People will step on the cover over our positioner's drive and cabinet, so it must grip shoes and carry 100 kg. A frame of 40 x 25 mm tubes under it takes the bending; between them the sheet never spans more than 250 mm.

Use x forward from the tilt axis, y from the machine's middle, near side negative.

- It lies on side plates 20 mm thick, centred at y = ±505. M8 screws: (-861, -505), (-446, -505), (-861, 505), (-574, 505).
- The cabinet's door, at x = -1,078, should be sheltered.
- As the table tilts, a motor rises through the deck. It needs y = -108 to 92 and reaches back to x = -667.
- Beside it, moving parts reach x = -384 on the near side and -466 on the far side.

The cover comes off for service of the drive. Spatter and grinding dust fall on it. Plan for 150 a year.

The tubes do the carrying, so the sheet only has to bridge 250 mm. I make it of 3 mm S235. At 0.574 m² it weighs 13.5 kg before the tubes are welded on, which keeps the deck liftable.

A turret press punches holes and outline and embosses the tread in the same job. The tread is lentils of 24 x 5 mm, 1 mm high, in rows that lean left and right in turn, so a shoe grips in every direction. They are pressed up from below, so nothing stands out of the underside, where the tubes lie. Round the screws the sheet is left plain for the washers.

The notch runs from y = -114 to 120 and back to x = -712, about 45 mm behind the motor's path. The front edges stop at -433 and -538, clear of the moving parts by 49 and 72 mm. At the rear the sheet passes the cabinet's door by 16 mm.

The model, in CadQuery:

```python
"""Deck cover. Tread plate; the rotation motor rises through its notch."""

from math import hypot
import cadquery as cq

SIDE_Y, SIDE_T = 505, 20  # the side plates' middle and thickness
SIDE_OUT = SIDE_Y + SIDE_T / 2
DECK_T, DECK_HOLE, DECK_REAR_X, DECK_NEAR_X, DECK_FAR_X = 3, 9, -1094, -433, -538
NOTCH_X, NOTCH_NEAR_Y, NOTCH_FAR_Y = -712, -114, 120
DECK_SCREWS = ((-861, -SIDE_Y), (-446, -SIDE_Y), (-861, SIDE_Y), (-574, SIDE_Y))
TREAD_PITCH, TREAD_L, TREAD_W, TREAD_H = (42, 45), 24, 5, 1


def deck_outline():
    return [(DECK_REAR_X, -SIDE_OUT, 15), (DECK_NEAR_X, -SIDE_OUT, 10), (DECK_NEAR_X, NOTCH_NEAR_Y, 20), (NOTCH_X, NOTCH_NEAR_Y, 20),
            (NOTCH_X, NOTCH_FAR_Y, 20), (DECK_FAR_X, NOTCH_FAR_Y, 20), (DECK_FAR_X, SIDE_OUT, 10), (DECK_REAR_X, SIDE_OUT, 15)]


def tread_places():
    """(x, y, angle) of the tread's lentils: rows that lean left and right in turn, clear of edges and screws."""
    edge, places = 16, []
    for row in range(1, int(4 * SIDE_OUT / TREAD_PITCH[1]) + 1):
        y = row * TREAD_PITCH[1] / 2 - SIDE_OUT
        end = DECK_NEAR_X if y < NOTCH_NEAR_Y - edge else DECK_FAR_X if y > NOTCH_FAR_Y + edge else NOTCH_X
        first = DECK_REAR_X + edge + row % 2 * TREAD_PITCH[0] // 2
        places += [(x, y, -45 if row % 2 else 45) for x in range(first, int(end - edge), TREAD_PITCH[0])]
    return [p for p in places if all(hypot(p[0] - x, p[1] - y) > TREAD_L for x, y in DECK_SCREWS)]


lentil = cq.Workplane("XY").slot2D(TREAD_L, TREAD_W).extrude(TREAD_H, taper=45)

plate = cq.Workplane("XY").polyline([(u, v) for u, v, _ in deck_outline()]).close().extrude(DECK_T)
for u, v, radius in deck_outline():
    plate = plate.edges(cq.selectors.NearestToPointSelector((u, v, DECK_T / 2))).fillet(radius)
plate = plate.faces(">Z").workplane(origin=(0, 0, 0)).pushPoints(DECK_SCREWS).hole(DECK_HOLE)

tread = (
    cq.Workplane("XY")
    .pushPoints([cq.Location((x, y, 0), (0, 0, 1), angle) for x, y, angle in tread_places()])
    .eachpoint(lambda place: lentil.val().moved(place))
)

# both faces of the sheet follow the pattern
result = plate.cut(tread).union(tread.translate((0, 0, DECK_T)))
```
